Three toggles close the breaker's contacts, and each needs a pivot at its knee and another at its rod eye. One pin should serve all six places, so we need 9,000 a year.

Measured from the middle plane, both sides are alike: half of an 8 mm bar or eye with a 10 mm hole, a link from 4.2 to 8.2 mm, and a guide roller from 8.4 to 15.7 mm. Links and rollers turn on PTFE-lined bushes, 10 mm inside and 12 mm outside. The rollers bear on cheeks that lie between 10 and 14 mm.

Each toggle passes 2,000 N, half through each link, for 10,000 operations in a rainproof box outdoors. When the contacts are set, the pins at the eyes are drawn out to the rear, one of them through a 26 mm port.

The knee bends the pin most. Each link presses with 1,000 N, 5.8 mm inside the cheek that supports the roller: 5.8 N m on a section of 97 mm³, or 60 MPa. Strength is therefore easy, and the lined bushes decide the surface. I turn the pin from 16MnCr5, case-harden it and grind it to 9.95 mm, which leaves 0.05 mm to run in.

The Ø14 head laps the roller round its 12 mm bush and still passes the 26 mm port. From the head to the clip groove is 31.4 mm, which holds the whole stack with 0.2 mm between faces. The groove is Ø8 and 1.05 mm wide for a 1 mm clip. It lies outside the rollers, so it carries no bending, and with the clip off the pin pulls straight out by its head. A shallow relief under the head lets the grinding wheel run out.

The part in CadQuery (millimetres):

```python
"""Toggle pin. z = 0 is the face under its head; the middle plane lies at z = 15.7."""

import cadquery as cq

PLAY = 0.05  # comes off a shaft that runs
RELIEF_R, RELIEF_DEEP, RELIEF_W = 0.6, 0.2, 2  # run-out for the grinding wheel, DIN 509 E
PIN_D = 10
GUIDE_Y = 15.7

d = PIN_D - PLAY
grip = 2 * GUIDE_Y
head = 14
relief = d / 2 - RELIEF_DEEP

# Its head lies below z = 0, and the shank is relieved under it.
result = (
    cq.Workplane("XZ")
    .moveTo(0, -2)
    .lineTo(head / 2, -2)
    .lineTo(head / 2, 0)
    .lineTo(relief + RELIEF_R, 0)
    .tangentArcPoint((relief, RELIEF_R), relative=False)
    .lineTo(relief, 2 * RELIEF_R)
    .lineTo(d / 2, RELIEF_W)
    .lineTo(d / 2, grip)
    .lineTo(8 / 2, grip)  # the groove takes a clip DIN 6799 8
    .lineTo(8 / 2, grip + 1.05)
    .lineTo(d / 2, grip + 1.05)
    .lineTo(d / 2, grip + 3)
    .lineTo(0, grip + 3)
    .close()
    .revolve(360, (0, 0), (0, 1))
    .faces("<Z or >Z")
    .edges("%CIRCLE")
    .chamfer(0.5)
)
```
